- Joins the rail blocks of a sweeping screed head to its lift; 300 a year, mortar below.
- Datum: centre line, lower rail's height; x across, z up, mm.
- Rear face: four rail blocks at x ±33, z 0 and 120, each with M4 on a 26 square.
- Front face: lift block, x ±43, z −31 to 57, flat; M6 threads at x ±32, z −24 and 47.
- Top edge, z 158: a drive bracket 68 wide, M5 at x ±10, ±28.
- Two M8 × 1 switches look forward at x 49, z 35 and 57.
- Rubber stops meet the side edges at z 68; each millimetre of half width costs one of travel.
- The plate also closes the 100 wide open back of the head. Nothing may go below z −90.
- Tool, 109 ahead of the front face: 310 N up, 150 N sideways.

Flat faces front and back make this a plate job: 10 mm 6061, laser-cut, with face holes milled and edge holes drilled in a jig.

The lift block covers some of the rail-block screws, so all sixteen M4 heads sink 4.5 mm and 5.5 mm of metal stays under them. The M6 screws for the lift block come from the rear. Ten millimetres also leaves 2.5 mm on each side of the M5 threads in the top edge.

To save travel the plate is only 124 mm wide, which leaves 9 mm outside the switches' threads. Below the blocks it narrows to a 100 mm apron that shields the head's back and ends at z −85.

Between the blocks the plate stays solid, to close the head's back. A 44 × 70 mm window there would save only 82 g, and the lift block would cover it only up to z 57, which leaves 44 × 38 mm open into the head. Even if the tool's whole 34 N m crossed the 111 mm left between and beside the upper M6 holes, the stress would be 18 MPa. Tumbling breaks the edges.

CAD program (build123d, mm):

```python
"""Carriage plate. Heights here are the brief's plus 155; y runs forward, from the rear face at 550 to the front face at 560."""

from build123d import *

PITCH = {3: 0.5, 4: 0.7, 5: 0.8, 6: 1, 8: 1.25, 16: 1.5}
CLEAR = {3: 3.4, 4: 4.5, 5: 5.5, 6: 6.6, 8: 9}
HEAD_BORE = {4: 8, 5: 10}
WAYS = {"+X": (1, 0, 0), "-X": (-1, 0, 0), "+Y": (0, 1, 0), "-Y": (0, -1, 0), "+Z": (0, 0, 1), "-Z": (0, 0, -1)}
SIDES = (1, -1)  # right, left
PLATE = 10  # thickness of this plate and of the drive bracket


def seats(way, level, points):
    """Places on a face square to an axis, their z pointing out of the work; points give the other two coordinates."""
    k = "XYZ".index(way[1])
    return [Plane((*p[:k], level, *p[k:]), x_dir=(0, 1, 0) if k == 0 else (1, 0, 0), z_dir=WAYS[way]).location for p in points]


def paired(points):
    return [(side * x, y) for side in SIDES for x, y in points]


def grid(xs, ys):
    return [(x, y) for x in xs for y in ys]


def below(places, depth):
    return [place * Pos(0, 0, -depth) for place in places]


BODY_LOW = 65
DECK_Z = 221
BODY_FRONT = 503
BEAM_T = 20
BEAM_FACE = BODY_FRONT + BEAM_T
RAIL_ZS = (155, 275)
RAIL_H = 28
RAIL_SEAT = BEAM_FACE - 1
BLOCK_X, BLOCK_HOLES = 33, grid((-13, 13), (-13, 13))
CARRIER_H = 16
CARRIER_R = 38
CARRIAGE_Y, CARRIAGE_HALF, CARRIAGE_LOW = RAIL_SEAT + RAIL_H, 62, BODY_LOW + 5  # it ends 5 above the brief's lower limit
CARRIAGE_FACE = CARRIAGE_Y + PLATE
BRIDGE_Z = DECK_Z + 2 * CARRIER_R + CARRIER_H
BRIDGE_HALF = 34
BRIDGE_TOP = BRIDGE_Z + PLATE
SLIDE_LOW = 124
SLIDE_TOP = 212
LIFT_SWITCH_X = 49
LIFT_SWITCH_ZS = (212, 190)
COLUMN_HALF = 50
BLOCK_SCREWS = seats("+Y", CARRIAGE_FACE - 4.5, [(x + a, z + b) for x, z in paired(grid([BLOCK_X], RAIL_ZS)) for a, b in BLOCK_HOLES])
LIFT_PLATE_SCREWS = seats("-Y", CARRIAGE_Y, paired(grid([32], (SLIDE_LOW + 7, SLIDE_TOP - 10))))
BRIDGE_SCREWS = seats("+Z", BRIDGE_TOP, paired(grid((10, 28), [CARRIAGE_Y + PLATE / 2])))


def upright(y):
    """A sketch plane across the machine, with x and z as drawn; its normal points to the rear."""
    return Plane.XZ.offset(-y)


def half_section(points):
    """Half the section of a round piece, as (diameter, z) corners."""
    with BuildSketch(Plane.XZ) as section:
        Polygon(*[(d / 2, z) for d, z in points], align=None)
    return section.sketch


def bore(places, d, depth, lead_in=0):
    """Plain holes; a lead-in breaks the mouth."""
    mouth = [(d + 2 * lead_in, 0), (d, -lead_in)] if lead_in else [(d, 0)]
    with Locations(*places):
        add(Solid.revolve(half_section([(0, 0), *mouth, (d, -depth), (0, -depth)]).face(), 360, Axis.Z), mode=Mode.SUBTRACT)


def tapped(places, m, depth):
    """Blind threads: the tap drill goes two pitches deeper and ends in its point."""
    core, floor = m - PITCH[m], depth + 2 * PITCH[m]
    with Locations(*places):
        add(Solid.revolve(half_section([(0, 0), (m, 0), (m, -depth), (core, -depth), (core, -floor), (0, -floor - 0.3 * core)]).face(), 360, Axis.Z), mode=Mode.SUBTRACT)


def counterbored(places, m, sink, depth):
    """Holes for ISO 4762 screws whose heads bear sink below the face."""
    bore(below(places, -sink), HEAD_BORE[m], sink)
    bore(places, CLEAR[m], depth)


waist, shoulder = RAIL_ZS[0] - 22, RAIL_ZS[1] + 22
half = [(COLUMN_HALF, CARRIAGE_LOW), (COLUMN_HALF, waist - 12), (CARRIAGE_HALF, waist), (CARRIAGE_HALF, shoulder), (BRIDGE_HALF + 4, BRIDGE_Z)]
with BuildPart() as plate:  # it closes the head's rear, so it has no window
    with BuildSketch(upright(CARRIAGE_FACE)):
        Polygon(*half, *[(-x, z) for x, z in half[::-1]], align=None)
    extrude(amount=PLATE)
    counterbored(BLOCK_SCREWS, 4, 4.5, PLATE)
    bore(LIFT_PLATE_SCREWS, CLEAR[6], PLATE)
    bore(seats("+Y", CARRIAGE_FACE, grid([LIFT_SWITCH_X], LIFT_SWITCH_ZS)), 8, PLATE)  # M8 x 1
    tapped(below(BRIDGE_SCREWS, PLATE), 5, 12)

result = plate.part
```
